Under the port side of an aircraft's cargo floor, a lengthwise beam carries half of a 200 kg load, about 2 kN in a 2 g landing, to the frames. From the rear face of the front bulkhead, it crosses frames at 754, 1484, 1722, 1801, 2172 and 2574 mm and ends at 2654; a cargo track above the floor has M6 screws at 192, 573, 979, 1360, 1741, 2122 and 2503. A loading ramp hinges on a 10 mm pin at 2624 and its actuator, which pushes with about 1 kN, or up to 8 if the ramp jams, on a 12 mm pin at 2314, both crosswise and 25 below the floor's underside; there is 80 mm of room below the floor, and the works builds 25 aircraft a year.

The longest bay is 754 mm. With 2 kN in its middle, the bending moment is 2000 × 0.754 / 4 = 377 N m. A 40 x 50 x 3 box in 6061-T6 takes this at about 54 MPa, and with the load over a screw hole it sees at most about 60, against a yield of 240. A box also gives two walls for the cross pins, which an open channel wouldn't.

It is stock section, sawn to length, so there is no tooling. All the other work is drilling and reaming.

Each track screw passes a 6.6 mm hole in the top wall. Below it, a 16 mm hole in the bottom wall lets the nut and its socket in, so the screw clamps the top wall alone and can't crush the box. The ramp's two pin holes are reamed straight through. Pairs of 4.1 mm holes in the inner wall take rivets for the angles that tie the beam to its frames. The rivets' designer is asked for a grip of 5 mm here, 2 of angle and 3 of wall.

The holes for both ramp pins set the wall's thickness, because the ramp may jam. The ramp's arm sits on the pin 7 mm outside the beam, 45.5 from the middle of the inner wall, and the walls are 37 apart, so 8 kN puts 8 × 45.5 / 37 = 9.8 kN on the outer wall. That is about 330 MPa on 10 x 3 mm. The actuator's eye sits 10 mm outside the beam, so at its pin the outer wall takes 8 × 48.5 / 37 = 10.5 kN, about 290 MPa on 12 x 3 mm. A hole in this alloy starts to stretch at about 385. A 2 mm wall would carry the floor's load, but at these pins it would see about 485 and 430 MPa. The third millimetre adds 1.1 kg to the beam, which weighs 3.6.

The model, in CadQuery:

```python
"""Keel port, the beam under the floor: z runs aft from its front end, y up from mid-height, 25 below the floor's underside, and x inboard.
The constants are the aircraft's: x to port, y aft from the nose, z up."""

import cadquery as cq

BOND = 0.15  # glue line
RIVET_HOLE = 4.1
FRAME_T, WING_FRAME_T = 1.2, 2
FRAME_Y = dict(nose=380, canard=773, steering=1085, bay=1440, cargo=2815, mid=3570, wing=4300, spar=4990 - WING_FRAME_T, ramp=5390, tail=6564, end=6931)
FLOOR_Z = 520
FLOOR_Y = (2960, 5470)
KEEL_W, KEEL_H, KEEL_WALL = 40, 50, 3  # under the pallets' outer runners; the wall bears the pins of a jammed ramp
KEEL_Y, KEEL_Z = (FRAME_Y["cargo"] + FRAME_T + BOND, FLOOR_Y[1]), FLOOR_Z - KEEL_H / 2
TRACK_PITCH = 25.4
TRACK_Y, TRACK_BOLTS = FLOOR_Y[0] + 10, (1, 16, 32, 47, 62, 77, 92)
NUT_WAY = 16
CLEAT = (25, 25, 2, 40)
CLEAT_RIVETS = (16, (10, 30))
RAMP_HINGE = (5440, KEEL_Z)
RAMP_FOOT_Y = 5130

CLEARANCE = {3: 3.4, 4: 4.5, 5: 5.5, 6: 6.6, 8: 8.5, 10: 10.5}

FRAME_FORMS = dict(cargo=FRAME_T, mid=FRAME_T, wing=WING_FRAME_T, spar=WING_FRAME_T, ramp=FRAME_T)
KEEL_CLEAT_WAYS = dict(cargo=1, mid=-1, wing=1, spar=1, ramp=-1)  # aft of the frame, or ahead of it
KEEL_CLEATS = {name: FRAME_Y[name] + FRAME_FORMS[name] * (way > 0) for name, way in KEEL_CLEAT_WAYS.items()}
KEEL_RIVETS = [
    (run - CLEAT[3] / 2, KEEL_CLEATS[name] + way * CLEAT_RIVETS[0] - KEEL_Y[0])
    for name, way in KEEL_CLEAT_WAYS.items()
    for run in CLEAT_RIVETS[1]
]
TRACK_BOLT_YS = [TRACK_Y + TRACK_PITCH * (k + 0.5) for k in TRACK_BOLTS]


def box_section(width, height, wall, length):
    return (
        cq.Workplane("XY")
        .rect(width, height)
        .rect(width - 2 * wall, height - 2 * wall)
        .extrude(length)
    )


def make_keel_port():
    keel = box_section(KEEL_W, KEEL_H, KEEL_WALL, KEEL_Y[1] - KEEL_Y[0])

    for way, d in ((1, CLEARANCE[6]), (-1, NUT_WAY)):
        keel = keel.cut(
            cq.Workplane("XZ", origin=(0, way * KEEL_H / 2, 0))
            .pushPoints([(0, y - KEEL_Y[0]) for y in TRACK_BOLT_YS])
            .circle(d / 2)
            .extrude(way * 2 * KEEL_WALL)
        )

    for y, d in ((RAMP_HINGE[0], 10), (RAMP_FOOT_Y, 12)):
        keel = keel.cut(
            cq.Workplane("YZ", origin=(0, 0, y - KEEL_Y[0]))
            .circle(d / 2)
            .extrude(KEEL_W, both=True)
        )

    return keel.cut(
        cq.Workplane("YZ", origin=(KEEL_W / 2, 0, 0))
        .pushPoints(KEEL_RIVETS)
        .circle(RIVET_HOLE / 2)
        .extrude(-2 * KEEL_WALL)
    )


result = make_keel_port()
```
